This is the coldest piece of a vacuum pump's helium refrigerator. It closes the second cylinder and cools an array below 20 K.

- Datum: its front face. The array's plate sits there over indium foil, with five 3.4 mm holes on a 37 mm circle: four for screws, and a fifth midway between two. It brings up to 0.8 W.
- The cylinder, 23.94 mm outside, starts 48 mm behind the datum and is brazed in. Its 22.0 mm bore is honed afterwards.
- A displacer, 21.8 mm across, comes within 9 mm of the datum and moves back 25.4 mm. Its gas ports are 10 mm from its tip.
- A temperature sensor, 8 mm across, mounts behind the fifth hole, with an M3 screw.
- The array's brackets leave a space 65 mm across.
- Helium inside at 20 bar, and up to 24 bar before its relief valve opens, factor of 2 on yield at 24 bar; vacuum outside, without trapped gas.
- Yearly need: 600.

Steel conducts very poorly below 20 K, so here the helium should touch copper. I make the closed end and a sleeve from one piece of oxygen-free copper bar, and the cylinder begins only behind the displacer's ports. Their centres get no further than 44.4 mm from the front face; bare copper reaches to 48 mm.

That bore is 22.2 mm, 0.2 mm wider than the cylinder's, so the hone can run out of the steel without cutting copper. Behind it, a 24 mm socket gives the braze 8 mm of lap.

The flange is 46 mm across and the sleeve 28 mm. The sensor fits between sleeve and rim with 0.5 mm on each side. All five M3 holes are tapped through, so they vent, and lie outside the helium's sleeve.

At 24 bar the sleeve's hoop stress is 2.4 × 11.1 / 2.9 = 9.2 MPa. Brazing softens copper, so the factor of 2 is to be tested at proof pressure.

The part in CadQuery (millimetres):

```python
"""Second station."""

import cadquery as cq

TUBE2 = 24
STATION2_D = 46
STATION2_T = 8
SLEEVE2_D = 28
SLEEVE2_L = 56
STATION2_PCD = 37
WETTED_D, WETTED_L = 22.2, 40  # bare copper round the second displacer's nose over its whole stroke, and the hone's run-out

flange = (
    cq.Workplane("XY")
    .circle(STATION2_D / 2)
    .polarArray(STATION2_PCD / 2, 45, 360, 4)
    .circle(3 / 2)
    .pushPoints([(STATION2_PCD / 2, 0)])
    .circle(3 / 2)
    .extrude(STATION2_T)
)
sleeve = cq.Workplane("XY").circle(SLEEVE2_D / 2).extrude(SLEEVE2_L)

wetted_bore = (
    cq.Workplane("XY", origin=(0, 0, STATION2_T))
    .circle(WETTED_D / 2)
    .extrude(SLEEVE2_L - STATION2_T)
)
tube_bore = (
    cq.Workplane("XY", origin=(0, 0, STATION2_T + WETTED_L))
    .circle(TUBE2 / 2)
    .extrude(SLEEVE2_L - STATION2_T - WETTED_L)
)

result = flange.union(sleeve).cut(wetted_bore).cut(tube_bore)
```
